- Two of these carry the snow on a cabinet's flat roof to the body's frame, at front and rear.
- Datum: middle of the roof; y runs to the rear, z up from the upper face of the roof's inner pan.
- The rib stands on that pan. The outer skin's underside is at z = 62 and must be held up along the rib.
- The frame below has an opening from y = -390 to y = 422. The rib needs bearing beyond both edges.
- The hollow roof ends at y = ±477.
- Ribs stand at x = ±300 under a roof 1,700 mm wide, so each takes a strip of 575 mm.
- Snow: 1,200 N on the whole roof of 1,700 x 960 mm, which is 0.74 kN/m².
- The rib is fixed to the pan before the skin goes on.
- The space is closed but can collect condensation, at -40 to +55 °C outdoors.
- Quantity: 400 a year.

This is a short beam between two sheets 62 mm apart, so it uses that whole height. A channel of 1.5 mm galvanised steel, laser cut and folded twice, gives a 62 mm web and two 30 mm flanges. The lower flange is welded to the pan, and the upper one supports the skin. The open side leaves the lower flange free for the welding tool.

Over the 812 mm opening the moment is 0.74 kN/m² x 0.575 m x (0.812 m)² / 8 = 35 N m. The section modulus is 3.5 cm³, so the stress is 10 MPa. Strength therefore does not set the gauge, and the ribs need no closed section or extra folds.

At 900 mm long, the rib laps the frame by 60 mm at the front and 28 mm at the rear. The load goes down through pan and gasket into the frame there, and the thin pan does not have to carry it across the opening. The zinc protects it against condensation.

The part in CadQuery (millimetres):

```python
"""Roof rib, drawn about its own middle at x = 0; in the roof, that stands at x = -300 or 300."""

import cadquery as cq

SKIN = 1.5
DEPTH = 900
ROOF = (1700, 960, 65)
WIDTH = 30

high = ROOF[2] - 2 * SKIN

inside = (
    cq.Workplane("XY", origin=(SKIN / 2, 0, SKIN))
    .box(WIDTH - SKIN, DEPTH, high - 2 * SKIN, centered=(True, True, False))
    .edges("|Y and <X")
    .fillet(SKIN)
)
rib = (
    cq.Workplane("XY")
    .box(WIDTH, DEPTH, high, centered=(True, True, False))
    .edges("|Y and <X")
    .fillet(2 * SKIN)
    .cut(inside)
)

result = rib
```
